This cover closes the top of a valve's air cylinder and is the base for its position switches. The barrel's top face is the datum: 73.5 mm across with flats 53 mm apart, a 40 mm bore, and four M4 threads on a 60 mm circle. A 5.96 mm rod passes through the centre. The 15 mm nut at its foot must stop 5 mm below the datum, with up to 825 N. Above, the switch bracket sits at 5 mm, held by M3 screws at (±6, −13.5) that reach 4.5 mm below its seat. Two standoffs with 6 mm M3 studs sit at 11.5 mm, at (±12.5, 13.5). A protective cap, with inner flats 48 mm apart, comes down around all this to 6 mm and must be located. Air reaches 7 bar and must not leak into the cap. Order size is 400 a year.

The spigot under the cover does two jobs: it centres the cover in the bore, and its end, 5 mm down, is the nut's stop. Full force there gives only about 6 MPa, so 6061-T6 is enough. The spigot has a groove for a 1.5 mm O-ring.

The plate is 5 mm thick and follows the barrel. Four countersunk M4 screws keep the top clear; each carries about 215 N. The bracket's blind threads run down into the spigot and still leave 2.7 mm of metal above the pressurised space.

Two rails, 32 mm long, stand 6.5 mm above the plate and fit inside the cap's flats with 0.1 mm a side. The rear one is 14 mm wide because it also takes the standoffs at their height.

The rod hole is 6.4 mm, with an internal groove for a 6 x 1.5 mm O-ring. The cover is milled, with the spigot and grooves turned, then anodised.

CAD program (FreeCAD, mm):

```python
"""Cylinder cover."""

import math
import FreeCAD as App
import Part
from FreeCAD import Vector

PITCH = {2: 0.4, 3: 0.5, 4: 0.7, 5: 0.5, 6: 1, 9.73: 0.907}
CLEAR = {3: 3.4, 4: 4.5, 6: 6.6}
PLAY = 0.04  # between the spigot and the bore, a side
FLOAT = 0.1  # between the rails and the cap's flats, a side
EDGE = 0.4


def polar(a, length, angle):
    return a[0] + length * math.cos(math.radians(angle)), a[1] + length * math.sin(math.radians(angle))


END_T = 5
BARREL_D = 73.5
BARREL_FLATS = 53
TIE_CIRCLE = 60
CYLINDER = 40
COVER_SPIGOT = 5
ROD_D = 6
END_RING = (37.5, 1.5)
ROD_RING = (6, 1.5)
GLAND = {1.5: 2, 2.5: 3.3, 3: 4}  # groove width by cord
END_RING_AT = 2.3
ROD_GLAND_D = 8.4
CAP_FLATS = 54
CAP_WALL = 3
RAIL_L = 32
RAIL_WIDTHS = (3, 14)
RAIL_H = 6.5
SOCKET_Y = 13.5
DSUB_PITCH = 25
POSTS = [(side * DSUB_PITCH / 2, SOCKET_Y) for side in (-1, 1)]
BRACKET_SCREWS = [(-6, -13.5), (6, -13.5)]


def ring_of(circle, count, start=0):
    return [polar((0, 0), circle / 2, start + 360 * k / count) for k in range(count)]


TIES = ring_of(TIE_CIRCLE, 4, 45)


def rounded(width, depth, radius, height, at=(0, 0, 0)):
    """A block with rounded upright edges, centred on at in x and y."""
    x, y, z = at
    block = Part.makeBox(width, depth, height, Vector(x - width / 2, y - depth / 2, z))
    upright = [e for e in block.Edges if abs(e.tangentAt(e.FirstParameter).z) > 0.9]
    return block.makeFillet(radius, upright)


def flatted(diameter, flats):
    """A circle with two flats: the section of cylinder and cap."""
    r, y = diameter / 2, flats / 2
    x = math.sqrt(r**2 - y**2)
    outline = Part.Wire([
        Part.LineSegment(Vector(-x, -y, 0), Vector(x, -y, 0)).toShape(),
        Part.Arc(Vector(x, -y, 0), Vector(r, 0, 0), Vector(x, y, 0)).toShape(),
        Part.LineSegment(Vector(x, y, 0), Vector(-x, y, 0)).toShape(),
        Part.Arc(Vector(-x, y, 0), Vector(-r, 0, 0), Vector(-x, -y, 0)).toShape(),
    ])
    return Part.Face(outline)


def drilled_depth(size, thread):
    return thread + 2 * PITCH[size]


def tapped_hole(size, thread, at):
    """A blind tapped hole under the point at, with its core hole and the drill's point."""
    core, depth = size - PITCH[size], drilled_depth(size, thread)
    top, down = Vector(*at), Vector(0, 0, -1)
    return Part.makeCylinder(size / 2, thread, top, down).multiFuse([
        Part.makeCylinder(core / 2, depth - thread, top + down * thread, down),
        Part.makeCone(core / 2, 0, 0.3 * core, top + down * depth, down),
    ])


def make_sleeve(outside, bore, length, z):
    sleeve = Part.makeCylinder(outside / 2, length, Vector(0, 0, z))
    return sleeve.cut(Part.makeCylinder(bore / 2, length + 2, Vector(0, 0, z - 1)))


def ring_groove(ring, z):
    """The groove for an O-ring that seals in the cylinder's bore."""
    bore, cord = ring
    return make_sleeve(CYLINDER, bore, GLAND[cord], z - GLAND[cord] / 2)


def countersunk_hole(diameter, sink, at):
    """A through hole in the end plate with a 90 degree countersink at its top."""
    x, y = at
    sink_depth = (sink - diameter) / 2
    hole = Part.makeCylinder(diameter / 2, END_T + 1, Vector(x, y, -1))
    return hole.fuse(Part.makeCone(diameter / 2, sink / 2, sink_depth, Vector(x, y, END_T - sink_depth)))


SPIGOT_D = CYLINDER - 2 * PLAY
ROD_HOLE = ROD_D + 0.4
COVER_SINK, POST_THREAD, BRACKET_THREAD = 9.2, 7, 5.5
RAIL_Y = CAP_FLATS / 2 - CAP_WALL - FLOAT


def make_rails():
    return [
        rounded(RAIL_L, width, 1, RAIL_H, (0, side * (RAIL_Y - width / 2), END_T))
        for side, width in zip((-1, 1), RAIL_WIDTHS)
    ]


plate = flatted(BARREL_D, BARREL_FLATS).extrude(Vector(0, 0, END_T))
spigot = Part.makeCylinder(SPIGOT_D / 2, COVER_SPIGOT, Vector(0, 0, -COVER_SPIGOT))
spigot = spigot.makeChamfer(EDGE, [e for e in spigot.Edges if e.CenterOfMass.z < -COVER_SPIGOT + 0.01])
spigot = spigot.cut(ring_groove(END_RING, -END_RING_AT))
# the rails locate the cap, and the rear one carries the standoffs
cover = plate.multiFuse([spigot] + make_rails()).removeSplitter()

rod_gland = GLAND[ROD_RING[1]]
holes = [
    Part.makeCylinder(ROD_HOLE / 2, COVER_SPIGOT + END_T + 2, Vector(0, 0, -COVER_SPIGOT - 1)),
    Part.makeCylinder(ROD_GLAND_D / 2, rod_gland, Vector(0, 0, -rod_gland / 2)),
]
holes += [countersunk_hole(CLEAR[4], COVER_SINK, tie) for tie in TIES]
holes += [tapped_hole(3, POST_THREAD, (x, y, END_T + RAIL_H)) for x, y in POSTS]
holes += [tapped_hole(3, BRACKET_THREAD, (x, y, END_T)) for x, y in BRACKET_SCREWS]
for hole in holes:
    cover = cover.cut(hole)

result = cover.removeSplitter()
Part.show(result)
```
